Two facing discs make and break the current in each pole of a 12 kV vacuum circuit breaker: they carry 1600 A, close onto 63 kA peak, interrupt 25 kA, and may together wear by 3 mm. Each is brazed at its back to a copper cup, 62 mm outside and 42 inside, and to a prop of 30 by 27 mm on the same axis; six slanted slots, which open in the cup's rim every 60 degrees, send the current round and so make a magnetic field along the arc, which the disc must neither short-circuit nor weaken. The discs press on each other with 2400 N, stand 11 mm apart in vacuum when open, and have to hold 75 kV impulse there; 12,000 a year are needed.

The face must conduct, resist the arc and not weld when it closes onto 63 kA. Copper with chromium does this, and as the two metals hardly dissolve in each other, the disc is pressed from powder and sintered. At 12,000 a year a die pays, and it forms the slits too. Both faces are then ground.

The disc covers the cup's full 62 mm. It is 4 mm thick, so even if one disc took all 3 mm of wear, 1 mm would be left.

Six slits, 2 mm wide, run from the edge to a radius of 12 mm and lie over the mouths of the cup's slots. Without them the disc would bridge the slots, and the current would skip its way round. They also break up the eddy currents that would weaken the field.

The edge of the arcing face is rounded to 2.5 mm, so that the electric field doesn't concentrate there. The die can't form this round, as the punch would run out to a knife edge at the rim; it is turned once the faces are ground.

CAD program (build123d, mm):

```python
"""Contact. Its slits break the eddy currents, and keep it from bridging the cup's slots."""

from build123d import *

CONTACT_D = 62
CONTACT_T = 4
CUP_SLOTS = 6
SLIT_W, SLIT_ROOT, SLIT_ANGLE = 2, 12, 32  # a contact's slits lie over the mouths of the slots


def outline(*corners, plane=Plane.XY):
    """A closed outline; a third number rounds that corner."""
    points = [c[:2] for c in corners]
    area = sum(a[0] * b[1] - b[0] * a[1] for a, b in zip(points, points[1:] + points[:1]))
    with BuildSketch() as sketch:
        Polygon(*(points if area > 0 else points[::-1]), align=None)
        for u, v, radius in (c for c in corners if len(c) == 3):
            fillet(sketch.vertices().sort_by_distance((u, v, 0))[0], radius)
    return plane * sketch.sketch


def half_section(*corners):
    """The outline (radius, z) of a round piece."""
    return outline(*corners, plane=Plane.XZ)


with BuildPart() as contact:
    revolve(half_section((0, 0), (CONTACT_D / 2, 0), (CONTACT_D / 2, CONTACT_T, 2.5), (0, CONTACT_T)), Axis.Z)
    with BuildSketch(), PolarLocations(CONTACT_D / 2, CUP_SLOTS, SLIT_ANGLE):
        SlotOverall(CONTACT_D - 2 * SLIT_ROOT, SLIT_W)
    extrude(amount=CONTACT_T, mode=Mode.SUBTRACT)

result = contact.part
```
